A small valve in a fluid coupling slides on a thin tail. This disc guides the tail, backs the valve's spring and lets the fluid through.

Datum: the front face of the retaining ring behind the disc, on the bore's axis.

- Bore of the coupling: 13 mm; the disc goes in from behind
- Retaining ring: 13 mm bore circlip, 1 mm thick
- Spring: 10 mm outside, 7.6 mm inside; its end sits 3 mm in front of the datum and pushes with up to 60 N
- Tail: 2.95 mm diameter, sliding 2.1 mm
- The valve's narrowest passage is about 10 mm²; the disc should not choke it
- Water or oil at up to 100 bar, equal on both faces
- Five million strokes
- Needed: 1,200 a year

Spring and circlip fix the thickness at 3 mm, and the load is small, so the remaining question is how to pass the fluid. Four 3 mm holes on a 4.1 mm radius give 28 mm². The spring's wire crosses them and covers about half, which still leaves more than the valve's own 10 mm², as long as the circlip's lugs are set between the holes. The holes leave 1.1 mm of metal to the centre bore and about 0.85 mm to the rim.

The centre bore is reamed to 3 mm, so the tail has 0.05 mm of play over a length equal to its diameter. The outside is 12.9 mm, a loose fit in the 13 mm bore. A 0.3 mm chamfer on the front edge helps it in.

Stainless 303 resists water and machines freely. The disc is turned on the end of a bar, drilled, reamed and parted off, so at 1,200 a year each one costs little more than its cycle time.

The model, in build123d:

```python
"""Poppet guide.

The origin is on the bore's axis in the disc's front face, where the spring sits; z points to the front.
The brief's datum, the retaining ring's front face, is at z = -3.
"""

import math
from dataclasses import dataclass
from build123d import *

X = (1, 0, 0)
Y = (0, 1, 0)
NX = (-1, 0, 0)
NZ = (0, 0, -1)
MASTER = 1
DRILL_POINT = 140
GUIDE_D = 12.9
GUIDE_T = 3
GUIDE_BORE = 3
FLOW_D = 3
GUIDE_FLOW_R = 4.1


def sin(angle):
    return math.sin(math.radians(angle))


def cos(angle):
    return math.cos(math.radians(angle))


def polar(r, angles, z, hand=MASTER):
    return [(hand * r * cos(a), r * sin(a), z) for a in angles]


@dataclass(frozen=True)
class Holes:
    """Like holes: their mouths, the way they run, and the depth of their full diameter."""
    name: str
    spots: list
    way: tuple
    d: float
    depth: float
    flat: bool = False  # no drill point
    mouth: float = 0  # chamfer
    pitch: float = 0
    core: float = 0  # drill before the tap or reamer
    core_depth: float = 0

    def places(self, down=0):
        """A place in each hole, so far down, with z pointing out of it."""
        across = Y if self.way in (X, NX) else X
        return [Plane(Vector(s) + Vector(self.way) * down, across, -Vector(self.way)).location for s in self.spots]


def reamed(name, spots, way, d, depth, flat=False, mouth=0.3):
    return Holes(name, spots, way, d, depth, flat, mouth, 0, d - 0.2, depth + 0.6)


def section(*points):
    """Half section about z, from (radius, z) points."""
    with BuildSketch(Plane.XZ) as half:
        Polygon(*points, align=None)
    return half.sketch


def drill(*patterns):
    for h in patterns:
        r, core, end = h.d / 2, (h.core or h.d) / 2, h.core_depth or h.depth
        point = 0 if h.flat else core / math.tan(math.radians(DRILL_POINT / 2))
        wall = [(0, 0), (r + h.mouth, 0), (r, -h.mouth), (r, -h.depth), (core, -h.depth), (core, -end), (0, -end - point)]
        with BuildPart(mode=Mode.PRIVATE) as hole:
            revolve(section(*dict.fromkeys(wall)), Axis.Z)
        with Locations(*h.places()):
            add(hole.part, mode=Mode.SUBTRACT)


def shouldered(*steps):
    """A turned outline from (diameter, from, to, chamfer at its start, chamfer at its end) steps, running toward -z.
    A negative chamfer opens a bore."""
    points = []
    for d, start, end, first, last in steps:
        points += [(d / 2 - first, start), (d / 2, start - abs(first)), (d / 2, end + abs(last)), (d / 2 - last, end)]
    return list(dict.fromkeys(points))


def turned(outside, inside=None):
    revolve(section(*outside, *reversed(inside or [(0, outside[0][1]), (0, outside[-1][1])])), Axis.Z)


GUIDE_OUTSIDE = shouldered((GUIDE_D, 0, -GUIDE_T, 0.3, 0))
GUIDE_HOLES = dict(
    bore=reamed("poppet guide", [(0, 0, 0)], NZ, GUIDE_BORE, GUIDE_T + 0.5),
    flow=Holes("flow holes", polar(GUIDE_FLOW_R, range(0, 360, 90), 0), NZ, FLOW_D, GUIDE_T + 0.3))

with BuildPart() as guide:
    turned(GUIDE_OUTSIDE)
    drill(*GUIDE_HOLES.values())

result = guide.part
```
